Seed runs out of an opening in a feeder's side wall, and something outside has to hold it back while birds eat. Measure up from the wall's bottom edge and out from its outer face.

The opening starts at 12 mm up. Its top edge is at 34 mm, 11 mm behind the face, and from there flares outward at 45 degrees to 45 mm up at the face. It is 78 mm wide outside. White boards 5 mm thick stand on the wall at either side, 108 mm apart.

Sunflower seed rests at 20 to 30 degrees. Birds' heads need 11 mm clear. Rain that gets in must run out along the opening's bottom, but seed must not. 20,000 a year, outdoors.

A plain painted pine strip does this, 5 mm thick to lie flush with the boards beside it and 107 mm long to drop between them. The grain runs along it.

I set its lower edge at 13 mm, which leaves a 1 mm slit over the opening's bottom: water passes and sunflower seed doesn't. The strip is 18 mm high, so its rim is at 31 mm. The rim's outer edge is then 3 mm below the opening's top edge and 16 mm further out, 11 degrees down. Seed resting at 20 degrees or more stops short of it.

A square inner edge would leave only 9.9 mm to the flare. I bevel it 3 mm at 45 degrees, parallel to the flare, and the throat becomes 12 mm. The blade leaves a 2 mm flat on the rim, so there is no sharp edge. Ripping and crosscutting make the whole piece.

The model, in OpenSCAD:

```openscad
// Sill. y runs up from its lower edge, 13 mm above the wall's bottom edge; z runs out from the wall's outer face.

$fn = 96;

ROOM = 120;  // depth
WALL = 13;   // thickness
OUTER = ROOM / 2 + WALL;
TRIM = 5;
CORNER_WIDTH = 19;
SILL_HEIGHT = 18;
SILL_BEVEL = 3;
SILL_LENGTH = 2 * (OUTER - CORNER_WIDTH) - 1;
SILL_SECTION = [
    [0, 0],
    [SILL_HEIGHT - SILL_BEVEL, 0],
    [SILL_HEIGHT, SILL_BEVEL],
    [SILL_HEIGHT, TRIM],
    [0, TRIM]
];

rotate([90, 0, 90])
    linear_extrude(height = SILL_LENGTH, center = true)
        polygon(SILL_SECTION);
```
